Cables from a transformer's instruments enter a switchgear housing through a small box on its outer wall. This part is the box's floor and two cheeks. Datum: the lower left corner on the wall.

- The wall has a cable slot whose grommet flange measures 110 × 40 mm, centred 70 mm along and 25 mm up. The box must clear it.
- A welded hood of 2 mm sheet, 140 mm wide, forms the top and outer end. Its outer faces are 50 mm up and 120 mm out; its bend has a 2 mm inside radius.
- Four conduits rise from below into M20 × 1.5 glands, 24 mm across flats, at 35 and 105 mm along, 60 and 95 mm out.
- Once the hood is on, nobody can reach inside.
- A small flat bar is welded to one cheek.
- Rain, −25 to +40 °C, IP54.
- 300 a year.

Nobody can hold a locknut inside the closed box, so the glands screw straight into its floor. That decides the thickness: 4 mm of S235 holds 2.7 turns of the 1.5 mm thread, where 2 mm would hold 1.3.

One sheet is laser-cut and folded into a U, 140 mm wide and 48 mm high. With the hood's 2 mm on top this makes the 50 mm. Inside, 132 mm between the cheeks and 44 mm under the hood clear the grommet's 110 × 40 mm flange.

The U is 118 mm long, so the hood's end closes it at 120 mm. The upper outer corner of each cheek is rounded to 2 mm, the inside radius of the hood's bend, and so fills the bend. A square corner would foul it, and a 2 × 2 mm notch would leave a quarter-round hole of 2 mm radius open in each cheek, which misses IP54. The weld between hood and cheeks runs on round both corners and seals the seam before painting.

All four threads are in the floor, so the conduits come in from below and rain running down them drips off before the glands. The trunk is welded to the wall and painted.

CAD program (build123d, mm):

```python
"""Wire trunk.

Seen from outside, the origin is the lower right corner on the wall: x runs into the wall, y to the left and z up.
The trunk is the same from either side, so sizes along the wall also hold from the left corner.
"""

from build123d import *

RIGHT = (1, 0, 0)
LEFT = (-1, 0, 0)
BACK = (0, 1, 0)
UP = (0, 0, 1)
CUT = Mode.SUBTRACT
SKIN = 2
TRUNK_Y, TRUNK_Z, TRUNK_OUT = (300, 440), (1735, 1785), 120  # where the transformer's wires enter
TRUNK_GLANDS = [(-95, 335), (-60, 335), (-95, 405), (-60, 405)]


def outline(points, plane=Plane.XY):
    """A sketch through points (u, v), or (u, v, corner radius)."""
    with BuildSketch(plane) as sketch:
        Polygon(*[p[:2] for p in points], align=None)
        for u, v, radius in [p for p in points if len(p) == 3]:
            fillet(sketch.vertices().sort_by_distance((u, v, 0))[0], radius)
    return sketch.sketch


def folded(path, t, plane=Plane.XY, radius=None):
    """The section of a folded sheet. The metal lies left of the path; the inside radius is one thickness unless given."""
    radius = radius or t
    ways = [(Vector(b) - Vector(a)).normalized() for a, b in zip(path, path[1:])]
    near, far = [], []
    for point, before, after in zip(path, [ways[0], *ways], [*ways, ways[-1]]):
        shift = Vector(-before.Y - after.Y, before.X + after.X) * (t / (1 + before.dot(after)))
        turn = before.cross(after).Z
        radii = ((), ()) if abs(turn) < 1e-9 else ((radius + t,), (radius,)) if turn > 0 else ((radius,), (radius + t,))
        near.append((*point, *radii[0]))
        far.append((point[0] + shift.X, point[1] + shift.Y, *radii[1]))
    return outline(near + far[::-1], plane)


def toward(point, way):
    """The place at point whose z runs along way."""
    return Plane(point, x_dir=BACK if abs(Vector(way).X) > 0.9 else RIGHT, z_dir=way).location


def boss(d, points, way, length, mode=Mode.ADD):
    with Locations(*[toward(p, way) for p in points]):
        Cylinder(d / 2, length, align=(Align.CENTER, Align.CENTER, Align.MIN), mode=mode)


def drill(d, points, way, depth):
    boss(d, points, way, depth, CUT)


wide, high, out = TRUNK_Y[1] - TRUNK_Y[0], TRUNK_Z[1] - TRUNK_Z[0] - SKIN, TRUNK_OUT - SKIN
with BuildPart() as part:
    extrude(folded([(0, high), (0, 0), (wide, 0), (wide, high)], 4, Plane.YZ), out, LEFT)
    fillet(part.edges().group_by(Axis.Z)[-1].group_by(Axis.X)[0], SKIN)  # the cheeks' corners fill the hood's bend, whose inside radius is its thickness
    drill(20, [(x, y - TRUNK_Y[0], 0) for x, y in TRUNK_GLANDS], UP, 4)

result = part.part
```
